The bracket carries a walking robot's foot from the outer side of its ankle drive.

Datum: the ankle axis and the drive's output face, which looks outwards. The output has a spigot 39 x 1.5 mm, six M4 threads on a 50 mm circle, and on the same circle, midway between two of them, a 4 mm dowel 3.5 mm proud. The foot plate's top lies 71 mm below the axis. It is 67 mm wide, from the output face inwards, and has four holes for M5 screws from below: 22.5 and 44.5 mm inwards, 24 mm ahead of and behind the axis.

The drive fills a radius of 49.8 mm on the inner side, and the bracket swings 40 degrees each way round it. Fixed teeth at 36.5 to 41.5 mm radius, 46 to 60 degrees either side of the top, are there to stop it beyond that.

Landing puts up to 800 N on the foot, at worst on its inner edge. The drive gives 60 N m. Indoors, 60 a year.

The foot lies under the drive but is driven from one side, so the bracket is an L: an upright on the output and a base reaching 50 mm inwards. It is milled in one piece, because a joint in the corner would sit where the bending is greatest.

That bending sets the upright. With 800 N on the foot's inner edge, 71.5 mm from the upright's middle, it takes 57 N m. The upright is 9 mm thick; counting only the 44 mm of width between and beside its two outer grooves, the stress is about 96 MPa. 7075 yields near 500.

The base's top is 52 mm below the axis and passes the drive's corners by 2.2 mm. It is 19 mm high, enough for long M5 threads. A pocket 15 mm deep from below takes out weight between them.

The hub's radius is 30.5 mm, inside the fixed teeth. The upright widens downwards, and its flanks meet the teeth at about 59 degrees. A low round nose stands on the outer face.

The part in CadQuery (millimetres):

```python
"""Ankle bracket. Its origin is the middle of the ankle's output flange: x up, z outward."""

import math
import cadquery as cq

ANKLE_Z = 80
CLEARANCE = {2.5: 2.9, 3: 3.4, 4: 4.5, 5: 5.5, 6: 6.6}
COUNTERBORE = {3: 6.2, 4: 7.6, 5: 9.2, 6: 10.8}
LEAD_IN = 0.5
CORNER = 4.2  # inside corners of milled pockets
DOWEL, DOWEL_PLAY, DOWEL_HOLE = 4, 0.03, 6  # ISO 2338: pressed into one piece, with play in the other

MEDIUM_BOLT = 4  # output screws
MEDIUM_BOLT_PCD = 50
MEDIUM_PILOT = 39  # the output flange's spigot in the next link
OUTPUT = 4.5
PILOT = 1.5
SEAT = 4
FLANGE_DOWEL = (90, 12, 4)

SHIN_FACE = 17  # z of the case's front face
BRACKET_HUB, BRACKET_HALF, BRACKET_UPRIGHT, BRACKET_BASE, BRACKET_TOP, BRACKET_NOSE = 30.5, 37, 9, 50, 52, (38, 5)
FOOT_THICKNESS = 6
SOLE = 3
FOOT_INBOARD = 12
BRACKET_POCKET = (-46, -4, 17, 15)  # from below: z from and to, half width, depth
FOOT_SCREWS = [(x, y) for x in (-11, 11) for y in (-24, 24)]  # from the middle of the foot's width and from the ankle axis


def polar(radius, angle):
    return radius * math.cos(math.radians(angle)), radius * math.sin(math.radians(angle))


def flange_dowel():
    """One dowel clocks carrier, output flange and next link."""
    return polar(MEDIUM_BOLT_PCD / 2, FLANGE_DOWEL[0])


def foot_screws_in_bracket():
    """On a plane under the ankle bracket that looks down."""
    plane = cq.Plane(
        origin=(SOLE + FOOT_THICKNESS - ANKLE_Z, 0, -SHIN_FACE - OUTPUT - FOOT_INBOARD),
        xDir=(0, 0, 1),
        normal=(-1, 0, 0),
    )
    return plane, FOOT_SCREWS


sole, (nose, rise) = SOLE + FOOT_THICKNESS - ANKLE_Z, BRACKET_NOSE
touch = math.degrees(math.atan2(BRACKET_HALF, sole) - math.acos(BRACKET_HUB / math.hypot(BRACKET_HALF, sole)))
x, y = polar(BRACKET_HUB, touch)
shoulder = BRACKET_HALF + (y - BRACKET_HALF) * (-BRACKET_TOP - sole) / (x - sole)

upright = (
    cq.Workplane("XY")
    .moveTo(sole, BRACKET_HALF)
    .lineTo(x, y)
    .threePointArc((BRACKET_HUB, 0), (x, -y))
    .lineTo(sole, -BRACKET_HALF)
    .close()
    .extrude(BRACKET_UPRIGHT)
)
base = (
    cq.Workplane("XY")
    .polyline([(-BRACKET_TOP, shoulder), (sole, BRACKET_HALF), (sole, -BRACKET_HALF), (-BRACKET_TOP, -shoulder)])
    .close()
    .extrude(-BRACKET_BASE)
)
spigot = (
    cq.Workplane("XY", origin=(0, 0, BRACKET_UPRIGHT))
    .circle(nose / 2)
    .extrude(rise)
    .faces(">Z")
    .chamfer(3)
)
bracket = upright.union(base).union(spigot)

slots = (
    cq.Workplane("XY", origin=(0, 0, BRACKET_UPRIGHT))
    .pushPoints([((-40 + sole - 10) / 2, side) for side in (-13, 13)])
    .slot2D(-40 - (sole - 10) + 12, 12)
    .extrude(-5)
)
bracket = bracket.cut(slots)

bracket = (
    bracket.copyWorkplane(cq.Workplane("XY"))
    .circle(MEDIUM_PILOT / 2)
    .cutBlind(PILOT + 0.2)
    .edges(cq.selectors.NearestToPointSelector((0, 0, 0)))
    .chamfer(LEAD_IN)
)
bracket = (
    bracket.copyWorkplane(cq.Workplane("XY", origin=(0, 0, BRACKET_UPRIGHT)))
    .polarArray(MEDIUM_BOLT_PCD / 2, 0, 360, 6)
    .cboreHole(CLEARANCE[MEDIUM_BOLT], COUNTERBORE[MEDIUM_BOLT], BRACKET_UPRIGHT - SEAT)
)
bracket = (
    bracket.copyWorkplane(cq.Workplane("XY"))
    .pushPoints([flange_dowel()])
    .circle((DOWEL + DOWEL_PLAY) / 2)
    .cutBlind(DOWEL_HOLE)
)

plane, spots = foot_screws_in_bracket()
bracket = bracket.copyWorkplane(cq.Workplane(plane)).pushPoints(spots).hole(5)

z0, z1, half, depth = BRACKET_POCKET
pocket = (
    cq.Workplane("YZ", origin=(sole, 0, (z0 + z1) / 2))
    .rect(2 * half, z1 - z0)
    .extrude(depth)
    .edges("|X")
    .fillet(CORNER + 2)
)
result = bracket.cut(pocket)
```
